Design the swivelling fork that holds the front roller of a 1.2 kg floor robot and lets it trail in any direction. Heights are from the floor: the fork turns in a round well, 23 mm in radius at its mouth, 16 mm up, with a flat roof at 26.5 mm and an 8 mm rounding between roof and side; a 4 mm knurled steel stem, fixed in the fork, turns in a socket above the roof, and its 6 mm head has its shoulder at 20 mm. The roller is 22 mm across and 10 mm wide, 10.6 mm over its hub, and runs on a 3 x 16 mm steel pin; it normally carries under 2 N, but 15 N when the robot is set down on its nose, among hair and grit, and 100,000 forks are made a year.

Acetal suits a part that rubs on the roof of its well whenever the robot turns, and injection moulding forms it in one shot.

The roller's pin sits 11 mm from the swivel axis. The roller then trails reliably, and where it enters the well it still swings inside the 23 mm radius. A disc of 12.8 mm radius joins the two cheeks; it stays inside the start of the roof's rounding. Only a small hub, 3.9 mm in radius, bears on the roof, which keeps friction near the axis.

The cheeks are 3 mm thick at the disc and leave about 11 mm between them at the pin, 0.4 mm more than the roller's hub. A cross rib ties them together. The 16 mm pin reaches 2.5 mm into each cheek, and at 15 N it presses each with 7.5 / (3 x 2.5) = 1 MPa. The 2.96 mm pin holes and the 3.94 mm stem bore are press fits; side cores form the pin holes.

CAD program (FreeCAD, mm):

```python
"""Caster fork."""

import math

import FreeCAD as App
import Part
from FreeCAD import Vector

SIDES = (-1, 1)
DRAFT = 1
RIB_DRAFT = 0.5
PIN_HOLE = 2.96
CASTER_ROOF = 26.5
CASTER_TRAIL = 11
TURRET_R, TURRET_Z, CHEEK_X, CHEEK_T = 12.8, 23, 5.4, 3
ROLLER_R = 11
STEM_D = 4
STEM_Z = 20


def disc(d, y, z):
    """A round bar from x = -12 to 12."""
    return Part.makeCylinder(d / 2, 24, Vector(-12, y, z), Vector(1, 0, 0))


def outline(*corners):
    """A closed outline through corners (y, z), or (y, z, radius) where they are rounded."""
    points = [Vector(0, c[0], c[1]) for c in corners]
    ends, arcs = [], []
    for i, corner in enumerate(corners):
        p = points[i]
        start = end = p
        if len(corner) == 3:
            r = corner[2]
            u = (points[i - 1] - p).normalize()
            v = (points[(i + 1) % len(points)] - p).normalize()
            half = u.getAngle(v) / 2
            start = p + u * (r / math.tan(half))
            end = p + v * (r / math.tan(half))
            middle = p + (u + v).normalize() * (r / math.sin(half) - r)
            arcs.append(Part.Arc(start, middle, end).toShape())
        ends.append((start, end))
    lines = [Part.LineSegment(ends[i - 1][1], ends[i][0]).toShape() for i in range(len(ends))]
    return Part.Face(Part.Wire(Part.sortEdges(lines + arcs)[0]))


def lean(height, draft=DRAFT):
    return height * math.tan(math.radians(draft))


def drafted(x0, x1, y0, y1, z0, z1, draft=DRAFT):
    """Extrudes a rectangle from z0 to z1, up or down, narrowing by the draft."""
    x0, x1 = sorted((x0, x1))
    wires = []
    for z, d in ((z0, 0), (z1, lean(abs(z1 - z0), draft))):
        wires.append(Part.makePolygon([
            Vector(x0 + d, y0 + d, z),
            Vector(x1 - d, y0 + d, z),
            Vector(x1 - d, y1 - d, z),
            Vector(x0 + d, y1 - d, z),
            Vector(x0 + d, y0 + d, z),
        ]))
    return Part.makeLoft(wires, True, True)


def turned(*profile):
    """Revolves corners (r, z) about the Z axis."""
    points = [Vector(r, 0, z) for r, z in profile]
    face = Part.Face(Part.makePolygon(points + points[:1]))
    return face.revolve(Vector(0, 0, 0), Vector(0, 0, 1), 360)


def pilot(d, top, bottom):
    """A cored hole with a lead-in."""
    way, r = math.copysign(0.35, top - bottom), d / 2
    return turned((0, top), (r + 0.35, top), (r, top - way), (r, bottom), (0, bottom))


profile = outline(
    (-CASTER_TRAIL - 6.4, ROLLER_R + 1),
    (-CASTER_TRAIL + 2.4, ROLLER_R - 6),
    (9, TURRET_Z - 7, 6),
    (9.3, TURRET_Z + 2.2),
    (-12, TURRET_Z + 2.2),
    (-CASTER_TRAIL - 3, TURRET_Z - 3.5, 3),
)
cheek = profile.translated(Vector(-12, 0, 0)).extrude(Vector(24, 0, 0))
cheek = cheek.fuse(disc(13, -CASTER_TRAIL, ROLLER_R)).removeSplitter()
cheeks = [
    cheek.common(drafted(s * CHEEK_X, s * (CHEEK_X + CHEEK_T), -25, 25, TURRET_Z + 2.2, 0, RIB_DRAFT))
    for s in SIDES
]

fork = turned(
    (0, STEM_Z),
    (3.5, STEM_Z),
    (3.6, TURRET_Z),
    (TURRET_R, TURRET_Z),
    (TURRET_R, TURRET_Z + 2.2),
    (4, TURRET_Z + 2.2),
    (3.9, CASTER_ROOF - 0.05),
    (0, CASTER_ROOF - 0.05),
)
tie = drafted(-CHEEK_X - 1, CHEEK_X + 1, 5.6, 7.2, TURRET_Z, TURRET_Z - 6)  # ties the cheeks
fork = fork.multiFuse(cheeks + [tie]).removeSplitter()
fork = fork.cut(pilot(STEM_D - 0.06, STEM_Z, CASTER_ROOF))
fork = fork.cut(disc(PIN_HOLE, -CASTER_TRAIL, ROLLER_R))

result = fork.removeSplitter()
Part.show(result)
```
